A box in the bed of a gear shaping machine holds the slide that feeds the work table. This part closes the box and carries a small belt-drive motor. Positions are from the front left corner of the box's top, x to the right and y to the rear.

- Box top: 248 × 217 mm. Behind it, 15 mm more is free above a cylinder.
- Six M12 screws hold box and lid to the bed: x = 14, 108, 208 at y = 18; x = 14, 125, 230 at y = 152.
- The slide, 60 mm wide about x = 58, runs 0.04 mm below the box's top. It presses up with 6 kN × 35/158 = 1.3 kN.
- Motor: IEC 80, 10 mm thick feet, holes 125 mm apart in x and 100 mm in y, centred on x = 140, y = 157. It must shift 15 mm left and 20 mm right to fit and tighten its belt.
- 40 a year.

Besides closing the box, the lid is the slide's upper guide and the motor's adjustable base. I make it from 25 mm mild steel plate, with a flat underside for the slide.

Two T-slots run the full width in x, 100 mm apart, so the motor can be clamped anywhere along its travel and the nuts go in from the side. Each slot is 10 mm wide and 17 mm deep, with head room of 16 × 7 mm. An M8 × 25 bolt through a 10 mm foot reaches 15 mm down and stays clear of the floor. Below the slot 8 mm of plate is left, which makes up the 25 mm.

The motor's feet slide over some of the M12 screws, so all six heads sit in counterbores 13 mm deep, 1 mm under the face.

The plate overhangs the box by 10 mm at the rear. That leaves 12 mm of steel behind the rear slot's head room; ending flush would leave 2 mm.

The part in build123d (millimetres):

```python
"""Feed box lid, in the machine's coordinates: the front left corner of the box's top lies at x = -228, y = 428, z = 728."""

from functools import cache
from typing import NamedTuple
from build123d import *

LEFT, RIGHT, FRONT, BACK, DOWN, UP = (Vector(v) for v in ((-1, 0, 0), (1, 0, 0), (0, -1, 0), (0, 1, 0), (0, 0, -1), (0, 0, 1)))
ADD = Mode.ADD
CUT = Mode.SUBTRACT
HOME = Location()
STANDING, HANGING = (Align.CENTER, Align.CENTER, Align.MIN), (Align.CENTER, Align.CENTER, Align.MAX)


def both(half, middle=0):
    return middle - half, middle + half


def grid(us, vs):
    return [(u, v) for u in us for v in vs]


def seat(at, out, across=None):
    """The place of a piece whose z points along out; on a wall its y points up unless across gives its x."""
    if across is None:
        across = RIGHT if abs(Vector(out).Z) > 0.99 else UP.cross(Vector(out))
    return Plane(at, x_dir=across, z_dir=out).location


class Screws(NamedTuple):
    """A set of screws: spots on the joint face at seat, and grip from there to the heads."""
    standard: str
    d: int
    length: int
    seat: Location
    spots: list
    grip: float

    def on(self, frame):
        return [frame.inverse() * self.seat * Pos(u, v) for u, v in self.spots]


CLEAR = {3: 3.4, 4: 4.5, 5: 5.5, 6: 6.6, 8: 9, 10: 11, 12: 13.5, 16: 17.5, 20: 22}
COUNTERBORE = {5: 10, 6: 11, 8: 14, 10: 18, 12: 20, 16: 26, 20: 33}
MOTORS = {132: (260, 385, 38, 80, 216, 140, 89, 12, 15), 80: (156, 235, 19, 40, 125, 100, 50, 10, 10)}  # IEC feet: body, length, shaft, its length, holes across, along, first hole, hole, foot
PEDESTAL_Z = 624
BOX_X, BOX_Y, BOX_Z, BOX_LID = (-228, 20), (428, 645), 728, 25
MOTOR_SLOT, MOTOR_SLOT_HEAD = (10, 17), (16, 7)  # T-slots 10, DIN 650, that the setting motor slides on: width and depth of the slot and of its head room
SETTING_Z = BOX_Z + BOX_LID + 80
SETTING_X = -88
SETTING_Y = 685
SETTING_MOTOR = seat((SETTING_X, SETTING_Y, SETTING_Z), BACK)
CAP = "ISO4762"
BOLT = "ISO4017"


def feet(frame, size, d, length):
    across, along, first, _, foot = MOTORS[size][4:]
    return Screws(BOLT, d, length, frame * seat((0, -size, 0), BACK, RIGHT), grid(both(across / 2), (first, first + along)), foot)


BOX_SCREWS = Screws(CAP, 12, 140, Pos(0, 0, PEDESTAL_Z), [*grid((-214, -120, -20), (446,)), *grid((-214, -103, 2), (580,))], BOX_Z + BOX_LID - 13 - PEDESTAL_Z)
SETTING_FEET = feet(SETTING_MOTOR, 80, 8, 25)


def plane_of(axis, at):
    """The plane across an axis; its two coordinates are the other axes in the order x, y, z."""
    return {"x": Plane.YZ.offset(at), "y": Plane.XZ.offset(-at), "z": Plane.XY.offset(at)}[axis]


def pull(sketch, axis, span, mode):
    way = {"x": RIGHT, "y": BACK, "z": UP}[axis]
    extrude(plane_of(axis, min(span)) * sketch, amount=max(span) - min(span), dir=way, mode=mode)


def block(x, y, z, r=0, axis="z", mode=ADD):
    """A block between limits, with radius r on the edges along the axis."""
    span, u, v = {"x": (x, y, z), "y": (y, x, z), "z": (z, x, y)}[axis]
    with BuildSketch() as s:
        with Locations((sum(u) / 2, sum(v) / 2)):
            if r:
                RectangleRounded(abs(u[1] - u[0]), abs(v[1] - v[0]), r)
            else:
                Rectangle(abs(u[1] - u[0]), abs(v[1] - v[0]))
    pull(s.sketch, axis, span, mode)


def pocket(x, y, z, r=0, axis="z"):
    block(x, y, z, r, axis, CUT)


def clearance(screws, frame=None, sunk=0):
    """Clearance holes for a set of screws in a piece that lies at frame (their seat, if left out)."""
    d, grip = screws.d, screws.grip
    with Locations(*screws.on(screws.seat if frame is None else frame)):
        Cylinder(CLEAR[d] / 2, grip, align=STANDING, mode=CUT)
        with Locations((0, 0, grip)):
            if screws.standard == "ISO10642":
                Cone(d / 2, 1.12 * d, 0.62 * d, align=HANGING, mode=CUT)
            if sunk:
                Cylinder(COUNTERBORE[d] / 2, sunk, align=STANDING, mode=CUT)


def motor_slots():
    """The y of the T-slots under the setting motor's feet."""
    return sorted({round(place.position.Y) for place in SETTING_FEET.on(HOME)})


@cache
def make_feed_box_lid():
    top = BOX_Z + BOX_LID
    floor = top - MOTOR_SLOT[1]
    with BuildPart() as p:
        block(BOX_X, (BOX_Y[0], BOX_Y[1] + 10), (BOX_Z, top), 6)
        for y in motor_slots():
            for width, height in (MOTOR_SLOT, MOTOR_SLOT_HEAD):
                pocket(BOX_X, both(width / 2, y), (floor, floor + height))
        clearance(BOX_SCREWS, HOME, sunk=BOX_LID)
    return p.part


result = make_feed_box_lid()
```
